Users of a research quadcopter screw their own sensors on top of it. This part is the seat for them.

- It rests on the ends of four standoffs on a 43 x 11 mm rectangle. Each is 4.2 mm across and 4 mm long, with an M3 thread right through.
- It must stay on the craft when the payload is removed, and the payload needs at least two of the M3 threads.
- The payload has a flat base, so nothing may stand above the seat.
- Payload: 200 g. Users tighten their M3 screws to 0.5 N m.
- A radio module, 27.6 x 24.4 mm, lies in the middle between the standoffs. Its top is 0.2 mm below their ends and must not be pressed. Its antenna should not be screened by metal.

The small standoff ends decide the material. At 0.5 N m an M3 screw pulls with about 833 N. Round a 3.4 mm hole only 4.8 mm² of the standoff bears, so the pressure is 174 MPa. Acetal would creep and sink onto the radio. G10 glass laminate holds, and unlike aluminium it does not screen the antenna.

The plate is 53 x 21 mm with R3 corners, which puts 5 mm between each hole's centre and the edges. It is flat underneath and so keeps the 0.2 mm over the radio.

Two holes on one diagonal are countersunk to 6.72 mm for M3 screws, which hold the plate and end flush. The two on the other diagonal are plain 3.4 mm holes, which lead the payload's screws to the free threads. At 3 mm, the plate keeps 1.3 mm of full thickness under each countersink.

The outline is drilled and routed, and a jig holds the plate for countersinking.

The part in OpenSCAD (millimetres):

```openscad
// Top plate. The payload's seat, of white laminate that bears the preload on the standoffs' ends: two sunk screws hold it, and two holes lead to free threads.

$fn = 96;
eps = 0.01;

M3_CLEAR = 3.4;
M3_SINK = 6.72;
POST_X = 21.5;
POST_Y = 5.5;
TOP_L = 53;
TOP_W = 21;
TOP_T = 3;
TOP_ROUND = 3;
TOP_SCREWS = [[POST_X, POST_Y], [-POST_X, -POST_Y]];
PAYLOAD_HOLES = [[POST_X, -POST_Y], [-POST_X, POST_Y]];

module hole() {
    translate([0, 0, -eps])
        cylinder(d = M3_CLEAR, h = TOP_T + 2 * eps);
}

module sunk_hole() {
    sink = (M3_SINK - M3_CLEAR) / 2;  // 90 degree countersink
    hole();
    translate([0, 0, TOP_T - sink])
        cylinder(r1 = M3_CLEAR / 2, r2 = M3_SINK / 2 + eps, h = sink + eps);
}

module plate() {
    difference() {
        linear_extrude(TOP_T)
            offset(r = TOP_ROUND)
                square([TOP_L - 2 * TOP_ROUND, TOP_W - 2 * TOP_ROUND], center = true);
        for (p = TOP_SCREWS)
            translate(p) sunk_hole();
        for (p = PAYLOAD_HOLES)
            translate(p) hole();
    }
}

plate();
```
